A toothed belt pulls hard across a pulley on a reducer's 20 mm shaft, and an outer bearing must share that load, so the shaft has to be prolonged through the pulley. Measured from the belt's centre, the shaft ends at 3 mm with an M6 thread in its end, the pulley's 20 mm bore runs on to its outer face at 18.5 mm, and a bearing of 20 mm bore, 42 mm outside diameter and 12 mm width sits from 21 to 33 mm. The bearing takes up to 2.7 kN, the pulley must also be held on the shaft, and two drives in each of 200 robots a year need one.

One turned piece does both jobs. A spigot of 19.99 mm enters the pulley's bore, a 26 mm collar presses on the pulley's face, and a seat of 20.01 mm takes the bearing's inner ring with a light press. A countersunk M6 screw through the middle pulls everything against the reducer's shaft.

The spigot starts at 4 mm, 1 mm short of the shaft's end. Without that gap the two ends would meet first and the collar wouldn't clamp the pulley. The collar is 2.5 mm thick, which places the bearing at 21 mm.

The bearing's centre is 8.5 mm outside the pulley's face. There the 20 mm section with its 6.6 mm hole sees 2700 × 8.5 / 776 = 30 MPa, which is easy for C45. Chamfers of 0.5 mm lead both fits in. The piece is turned from bar in two set-ups.

The model, in build123d:

```python
"""Journal 20."""

from functools import cache
from build123d import *

PULLEY_W = 34
PULLEY_FLANGE_T = 1.5
BEARING_6004 = (20, 42, 12)
MOUNT_FACE = -21
MOUNT_T = 16
MOUNT_BACK = MOUNT_FACE - MOUNT_T
BRIDGE_Z = (21, 35)
JOURNAL_COLLAR = 26
GEAR_80 = dict(flange=90, pilot=80, holes=35.4, screw=6, shaft=20, reach=40, key=6, end=6, length=100, motor=80, spigot=70, lugs=31.8, axle=19, height=120)
GEAR_60 = dict(flange=64, pilot=50, holes=24.7, screw=5, shaft=14, reach=35, key=5, end=5, length=90, motor=60, spigot=50, lugs=24.7, axle=14, height=82)
CLEAR = {3: 3.4, 4: 4.5, 5: 5.5, 6: 6.6, 8: 9, 10: 11, 12: 13.5, 16: 17.5}
LEAD = 0.5  # lead-in chamfer of seats and pins
CUT = Mode.SUBTRACT


def rounded(*corners):
    """A polygon; a corner's third number is its radius."""
    points = [(*c[:2], 0) for c in corners]
    turn = sum(a[0] * b[1] - a[1] * b[0] for a, b in zip(points, points[1:] + points[:1]))
    face = Face(Wire.make_polygon(points if turn > 0 else points[::-1]))
    for c in corners:
        if len(c) > 2 and c[2]:
            face = face.fillet_2d(c[2], [face.vertices().sort_by_distance((*c[:2], 0))[0]])
    return face


def turned(*profile, mode=Mode.ADD):
    """Revolves corners (diameter, z) about the z axis, at the current locations."""
    add(Solid.revolve(Plane.XZ * rounded(*((c[0] / 2, *c[1:]) for c in profile)), 360, Axis.Z), mode=mode)


def countersinks(places, m, grip):
    with Locations(*places):
        turned((0, 0), (2.24 * m, 0), (CLEAR[m], (CLEAR[m] - 2.24 * m) / 2), (CLEAR[m], -grip), (0, -grip), mode=CUT)


GEAR = {"traverse": GEAR_80, "crosswise": GEAR_60, "vertical": GEAR_80}
PULLEY_FACE = PULLEY_W / 2 + PULLEY_FLANGE_T
JOURNAL_TOP = BRIDGE_Z[0] + BEARING_6004[2]
JOURNAL_D = BEARING_6004[0] + 0.01


def journal_corners(g):
    """From the spigot in the pulley's bore, over the collar, to the seat of the outer bearing."""
    d, foot, top = g["shaft"] - 0.01, MOUNT_BACK + g["reach"] + 1, JOURNAL_TOP
    seat = BRIDGE_Z[0]
    return [(d - 2 * LEAD, foot), (d, foot + LEAD), (d, PULLEY_FACE), (JOURNAL_COLLAR, PULLEY_FACE), (JOURNAL_COLLAR, seat), (JOURNAL_D, seat), (JOURNAL_D, top - LEAD), (JOURNAL_D - 2 * LEAD, top)]


@cache
def make_journal(axis):
    g = GEAR[axis]
    corners = journal_corners(g)
    with BuildPart() as p:
        turned((0, corners[0][1]), *corners, (0, JOURNAL_TOP))
        countersinks([Pos(0, 0, JOURNAL_TOP)], g["end"], JOURNAL_TOP - corners[0][1])
    return p.part


result = make_journal('traverse')
```
